Each front wheel of the mower is steered through ±90° by a gear on its kingpin. That gear is yours. z is measured up from the ledge on the kingpin where it sits.

- Kingpin: 20 mm, with two flats 18 apart from z 0 up; a circlip closes the seat at z 8.
- Pinion: 18 teeth, module 1, 20°, from z −3 to 8, its axis 36 mm away. It brings 1.1 N m; we need 3 N m, and 6 at stall.
- Upper bush: flange 30 across, top at z −4. When the mower is lifted, the kingpin drops 4 mm and your gear lands on that flange with about 2 kg hanging from it.
- Encoder ring: 32 inside, 40 outside, 10 high. You carry it underneath, true to the axis, with its lower face at z −9.
- Case wall: 29 mm from the axis.

Greased and sealed. 60,000 a year.

A centre distance of 36 mm and an 18-tooth pinion lead to 54 teeth, a ratio of 3, so 1.1 N m becomes 3.3 before losses. The tip radius is 28 mm, inside the 29 mm to the wall.

The gear is 8 mm thick and fills the seat. At stall the teeth carry 6 N m / 27 mm = 222 N. With a form factor of 0.41 that is 222/(8 × 0.41) = 68 MPa, little for sintered steel. When the kingpin drops, 7 mm of the face stays in mesh.

Pressing from powder gives the teeth, the flatted bore and the encoder's seat in one stroke, with no hobbing or broaching. The bore has 0.1 mm of play on the kingpin, and its flats carry the torque.

Underneath, a groove 1 mm deep centres the encoder ring. It starts at 31.8 mm diameter, so the face inside it stays flat and lands squarely on the 30 mm flange.

The part in build123d (millimetres):

```python
"""Steering gear, on the kingpin's axis. z is measured from the ground here: the kingpin's ledge, z 0 in the brief, is at 222."""

from functools import cache
from math import acos, atan2, copysign, cos, pi, radians, sin, tan
from build123d import *

UP = (0, 0, 1)
AFT = (1, 0, 0)
RIGHT = (0, 1, 0)
CUT, KEEP = Mode.SUBTRACT, Mode.INTERSECT
BOND = 0.1  # play of a round seat that is bonded
SINTER_PLAY = 0.1
KINGPIN_D = 20
KINGPIN_FLATS = 18
STEER_MODULE = 1
WHEEL_TEETH = 54
STEER_GEAR_Z = (222, 230)
ENCODER_RING = (32, 40)
ENCODER_Z = (213, 223)


def oblong(u0, u1, v0, v1, r=0):
    return [(u0, v0, r), (u1, v0, r), (u1, v1, r), (u0, v1, r)]


def outline(corners, at=0, inset=0, along="z"):
    """A sketch with rounded corners, square to an axis; inset draws its edges in."""
    spot = lambda p: {"z": (p.X, p.Y, at), "x": (at, p.X, p.Y), "y": (p.X, at, p.Y)}[along]
    points = [Vector(u, v) for u, v, _ in corners]
    hand = copysign(1, sum(a.cross(b).Z for a, b in zip(points, points[1:] + points[:1])))
    bends = []
    for k, p in enumerate(points):
        a, b = (p - points[k - 1]).normalized(), (points[(k + 1) % len(points)] - p).normalized()
        turn = atan2(a.cross(b).Z, a.dot(b))
        p += Vector(-a.Y - b.Y, a.X + b.X) * (hand * inset / (1 + a.dot(b)))
        r = corners[k][2] and max(corners[k][2] - inset * copysign(1, turn * hand), 0.4)
        reach = r * tan(abs(turn) / 2)
        bends.append([p - a * reach, p + (b - a).normalized() * (r / cos(turn / 2) - r), p + b * reach] if r else [p])
    edges = []
    for bend, following in zip(bends, bends[1:] + bends[:1]):
        if len(bend) == 3:
            edges.append(Edge.make_three_point_arc(*map(spot, bend)))
        edges.append(Edge.make_line(spot(bend[-1]), spot(following[0])))
    return Face(Wire(edges))


def prism(corners, start, end, along="z", inset=0, mode=Mode.ADD):
    way = {"z": UP, "x": AFT, "y": RIGHT}[along]
    extrude(outline(corners, start, inset, along), end - start, dir=way, mode=mode)


def section(profile):
    """The half section (r, z) of a round piece."""
    return Face(Wire.make_polygon([(r, 0, z) for r, z in profile]))


def turned(profile, mode=Mode.ADD):
    revolve(section(profile), Axis.Z, mode=mode)


def set_round(profile, places, way, within=None, outside=None, mode=Mode.ADD):
    """A round feature at each place, its axis along way, trimmed to a body if one is given."""
    feature = Solid.revolve(section(profile), 360, Axis.Z)
    copies = [Plane(place, z_dir=way).location * feature for place in places]
    copies = [copy & within if within else copy - outside if outside else copy for copy in copies]
    add([solid for copy in copies for solid in copy.solids()], mode=mode)


def pegs(places, steps, way=UP, mode=Mode.ADD, **trim):
    """Posts or holes; steps are (distance along way, diameter)."""
    set_round([(0, steps[0][0]), *((d / 2, s) for s, d in steps), (0, steps[-1][0])], places, way, mode=mode, **trim)


def teeth(module, count, thinning=0.1, inner=False):
    """The sketch of an involute spur gear with a tooth on +x; inner gives the room in a ring gear."""
    pitch = module * count / 2
    base = pitch * cos(radians(20))
    root, tip = pitch - module * (0.9 if inner else 1.25), pitch + module * (1.25 if inner else 1)
    involute = lambda r: tan(a := acos(min(base / r, 1))) - a
    half = lambda r: (pi * module / 2 + (thinning if inner else -thinning)) / (2 * pitch) + involute(pitch) - involute(r)
    at = lambda r, a: (r * cos(a), r * sin(a))
    low = max(root, base)
    edges = []
    for k in range(count):
        mid = 2 * pi * k / count
        rising, falling = ([at(r, mid + side * half(r)) for r in (low, (low + tip) / 2, tip)] for side in (-1, 1))
        foot, next_foot = at(root, mid + half(low)), at(root, mid + 2 * pi / count - half(low))
        edges += [Edge.make_three_point_arc(*rising), Edge.make_line(rising[2], falling[2]), Edge.make_three_point_arc(*falling[::-1])]
        if low > root:
            edges += [Edge.make_line(falling[0], foot), Edge.make_line(next_foot, at(low, mid + 2 * pi / count - half(low)))]
        edges.append(Edge.make_three_point_arc(foot, at(root, mid + pi / count), next_foot))
    return Face(Wire(edges))


def flatted(d, across_flats, start, end, sides=(-1, 1), mode=CUT):
    """A round with flats toward y."""
    with BuildPart(mode=Mode.PRIVATE) as bar:
        pegs([(0, 0, start)], [(0, d), (end - start, d)])
        prism(oblong(-d, d, *(side * (across_flats / 2 if side in sides else d) for side in (-1, 1))), start, end, mode=KEEP)
    add(bar.part, mode=mode)


def sleeve(inner, outer, start, end, mode=Mode.ADD):
    """A plain tube, by its diameters."""
    turned([(inner / 2, start), (outer / 2, start), (outer / 2, end), (inner / 2, end)], mode)


@cache
def make_steering_gear():
    (low, top), (inner, outer) = STEER_GEAR_Z, ENCODER_RING
    with BuildPart() as gear:
        extrude(Pos(0, 0, low) * teeth(STEER_MODULE, WHEEL_TEETH), top - low, dir=UP)
        sleeve(inner - 2 * BOND, outer + BOND, low, ENCODER_Z[1], CUT)
        flatted(KINGPIN_D + SINTER_PLAY, KINGPIN_FLATS + SINTER_PLAY, low, top)
    return gear.part


result = make_steering_gear()
```
